This is the main member of a wheeled caddy that carries a pool robot; we build 4,000 a year. Measure x from the middle, y rearward from the robot's centre and z from the floor.

It joins these neighbours:
- Foot tubes, with 8 mm spacers outside them that end at x ±132.5. M6 bolts across at z 151, y -110 and 155.
- A handle frame with the same spacers. M6 bolts at y 250, z 511 and 578.
- A supply tray, cheeks at x ±132.5. M6 bolts at y 250, z 273 and 297.
- Wheel brackets at x ±145, whose top edges lie at z 138.5 from y 110 to 200.
- A 12 mm stop loop with legs at x ±89, y -240, entering from above.

The robot's rollers reach y ±225. A hand may push or pull with 100 N at z 994, while 45 N of cable hangs at y -45. It lives outdoors and wet.

One tube can meet all of these points: up one side, forward, across the front and back again. Aluminium 6063 keeps it light and does not rust. A 25 mm tube fits between the spacers' faces at 132.5 and the brackets' edges at 138.5, with its centre at x 145 and z 151.

A forward push and the cable add up at the foot of the uprights: (100 x 843 + 45 x 295) / 2 = 48,800 N mm each. With a 2 mm wall the section modulus is 770 mm³, so the stress is 63 MPa. Welding the brackets softens the rail close by. Where their welds end, at y 200, it still carries (100 x 843 + 45 x 245) / 2 = 47,700 N mm, or 62 MPa, and aged 6063 that is then welded yields at about 65 MPa. That leaves almost no margin, so the frame must be welded first and aged afterwards, which gives the softened metal most of its strength back.

The four bends have one radius, 50 mm, two diameters, so one tool makes them. The tube is bent soft, the brackets and the stop loop are welded on, and only then is the whole frame aged. All M6 holes are 6.6 mm and run straight across both legs, drilled in a jig. Two 12.2 mm holes in the top of the front run take the stop loop. Powder coating follows the welding.

The model, in CadQuery:

```python
"""Lower frame."""

import math
import cadquery as cq

CLEAR_M6 = 6.6
TUBE_D = 25
TUBE_R = 50
TUBE_WALL = 2
RAIL_X = 145
RAIL_Z = 151
FRONT_Y = -240
UPRIGHT_Y = 250
UPRIGHT_TOP = 601
FOOT_BOLTS = (-110, 155)
LOOP_BOLTS = (511, 578)
KEEPER_X = 89
KEEPER_HOLE = 12.2
TRAY_Z = 319
TRAY_BOLTS = (-22, -46)


def mirrored(half):
    return half + [(-p[0], *p[1:]) for p in half[::-1] if p[0]]


LOWER_PATH = mirrored([(RAIL_X, UPRIGHT_Y, UPRIGHT_TOP), (RAIL_X, UPRIGHT_Y, RAIL_Z), (RAIL_X, FRONT_Y, RAIL_Z)])
FOOT_HOLES = [(y, RAIL_Z) for y in FOOT_BOLTS]
LOOP_HOLES = [(UPRIGHT_Y, z) for z in LOOP_BOLTS]
TRAY_HOLES = [(UPRIGHT_Y, TRAY_Z + z) for z in TRAY_BOLTS]


def bent(points, d, wall, radius):
    """Tube along a chain of corners, all bent to one radius."""
    corner = [cq.Vector(*p) for p in points]
    edges, at = [], corner[0]
    for a, b, c in zip(corner, corner[1:], corner[2:]):
        u, v = (b - a).normalized(), (c - b).normalized()
        cut = radius * math.tan(u.getAngle(v) / 2)
        edges += [cq.Edge.makeLine(at, b - u * cut), cq.Edge.makeTangentArc(b - u * cut, u, b + v * cut)]
        at = b + v * cut
    path = cq.Wire.assembleEdges([*edges, cq.Edge.makeLine(at, corner[-1])])
    start = cq.Plane(origin=corner[0], normal=corner[1] - corner[0])
    return cq.Workplane(start).circle(d / 2).circle(d / 2 - wall).sweep(path)


cross_holes = (
    cq.Workplane("YZ")
    .pushPoints(FOOT_HOLES + LOOP_HOLES + TRAY_HOLES)
    .circle(CLEAR_M6 / 2)
    .extrude(RAIL_X + TUBE_D, both=True)
)
keeper_holes = (
    cq.Workplane("XY", origin=(0, FRONT_Y, RAIL_Z))
    .pushPoints([(KEEPER_X, 0), (-KEEPER_X, 0)])
    .circle(KEEPER_HOLE / 2)
    .extrude(TUBE_D)
)

result = bent(LOWER_PATH, TUBE_D, TUBE_WALL, TUBE_R).cut(cross_holes).cut(keeper_holes)
```
